Wanted: the fixed piece of canopy wall beside a generator's radiator, 300 a year. It fills a gap 437 mm wide between the engine doorway on its left and the discharge chamber's side panel on its right, from a rail 475 mm above ground to the roof rail at 2,245.

Both rails take one M8 at mid-width, 30 mm behind the skin. On the right, M8 bolts at heights 800, 1,360 and 1,920 pass through a 2 mm bulkhead, this part and the next panel, in that order: the bulkhead lies inside the tray, against the flange. On the left, the panels under and over the door bolt on at 635 and 1,970. All are 30 mm deep.

The engine door, 22 kg, hangs here on hinges at 789, 1,613 and 1,817, with pairs of 5 mm rivets 46 mm apart, 19 mm from the doorway. Its seal lands 58 mm behind the skin between 682 and 1,924. Sound-absorbing foam, 360 x 1,700 x 40 mm, goes behind the skin.

Foam 40 mm thick and a bolt line 30 mm deep both fit in a tray with 60 mm flanges, so the panel is folded from one blank of 2 mm DC01. The flanges also stiffen a skin 1,770 mm high that would otherwise drum beside the fan.

The right flange is plain, because it has to lie flat between the bulkhead and the next panel. The left one forms the door jamb: a 25 mm lip turns out toward the doorway over the door's height only and gives the seal its landing. Since that lip points outward, the tray stays open behind, and the foam goes straight in.

The hinge rivets sit in the skin close to the jamb's bend, where it is stiffest. Bolt holes are 9 mm for M8, which leaves 1 mm to line up three layers of sheet.

CAD program (FreeCAD, mm):

```python
"""Front radiator panel, seen from outside: x to the right, y up, z outward.
The origin is the middle of the skin's outer face, 1360 mm above ground."""

import FreeCAD as App
import Part
from FreeCAD import Vector

X, Y, Z = Vector(1, 0, 0), Vector(0, 1, 0), Vector(0, 0, 1)
SIDES = (-1, 1)
BEND_R = 2  # inside radius
CLEAR = 9  # clearance hole for M8
RIVET_HOLE = 5.2  # with room for the powder coat
RADIATOR_BAY = (679, 1116)
SHEET = 2
WALL_D = 60
WALL_ZS = (475, 2245)
DOOR_ZS = (682, 1924)
JAMB_LIP = 25
BOLT_DEPTH = 30  # bolt line behind the skin
LONG_SEAM_ZS, DOOR_SEAM_ZS = (800, 1360, 1920), (635, 1970)  # the rails hold the panels at foot and head
HINGE_ZS = (789, 1613, 1817)
LEAF_HOLES = ((-19, -23), (-19, 23))


def mid(span):
    return sum(span) / 2


def size(span):
    return span[1] - span[0]


def drill(points, way, d):
    return [Part.makeCylinder(d / 2, SHEET, Vector(*p), way) for p in points]


def folded(points, way, span):
    """Bent sheet with square bends, extruded along X (y, z) or Y (x, z). The points are the sharp
    corners of one face; the metal lies to their left."""
    corners = [Vector(u, v, 0) for u, v in points]
    runs = [(b - a).normalize() for a, b in zip(corners, corners[1:])]
    faces, starts, ends = [], [], []
    for inset in (0, SHEET):
        edges = []
        last = corners[0] + Z.cross(runs[0]) * inset
        starts.append(last)
        for corner, a, b in zip(corners[1:], runs, runs[1:]):
            hand = 1 if a.cross(b).z > 0 else -1
            r = BEND_R + SHEET * (hand > 0)
            centre = corner + (b - a) * r
            arc = [centre + v * (r - hand * inset) for v in (b * -1, (a - b).normalize(), a)]
            edges += [Part.LineSegment(last, arc[0]).toShape(), Part.Arc(*arc).toShape()]
            last = arc[2]
        ends.append(corners[-1] + Z.cross(runs[-1]) * inset)
        edges.append(Part.LineSegment(last, ends[-1]).toShape())
        faces.append(edges)
    outer, inner = faces
    foot, head = Part.LineSegment(*starts).toShape(), Part.LineSegment(*ends).toShape()
    section = Part.Face(Part.Wire(outer + [head] + inner[::-1] + [foot]))
    turn = App.Rotation(Vector(1, 1, 1), 120) if way == X else App.Rotation(X, 90)
    section.Placement = App.Placement(way * span[0], turn)
    return section.extrude(way * size(span))


w, h = size(RADIATOR_BAY), size(WALL_ZS)
z0 = mid(WALL_ZS)
bend = BEND_R + SHEET
xs, ys = (bend - w / 2, w / 2 - bend), (bend - h / 2, h / 2 - bend)

# A tray with its outer face on z = 0 and flanges toward -z; the left one has a lip along the door
level = SHEET - WALL_D
sides = folded([(w / 2, -WALL_D), (w / 2, 0), (-w / 2, 0), (-w / 2, bend - WALL_D)], Y, ys)
jamb = folded([(-w / 2, -WALL_D / 2), (-w / 2, level), (-w / 2 - JAMB_LIP, level)], Y, [z - z0 for z in DOOR_ZS])
foot_and_head = folded([(h / 2, -WALL_D), (h / 2, 0), (-h / 2, 0), (-h / 2, -WALL_D)], X, xs)
tray = sides.multiFuse([jamb, foot_and_head]).removeSplitter()

# The bolt holes of its left, right, lower and upper flanges
holes = []
for hand, levels in zip(SIDES, (DOOR_SEAM_ZS, LONG_SEAM_ZS)):
    holes += drill([(hand * w / 2, z - z0, -BOLT_DEPTH) for z in levels], X * -hand, CLEAR)
for hand in SIDES:
    holes += drill([(0, hand * h / 2, -BOLT_DEPTH)], Y * -hand, CLEAR)

# For the hinges of a door on the left of the panel
holes += drill([(-(w / 2 + u), z + v - z0, 0) for z in HINGE_ZS for u, v in LEAF_HOLES], Z * -1, RIVET_HOLE)

result = tray.cut(holes)
Part.show(result)
```
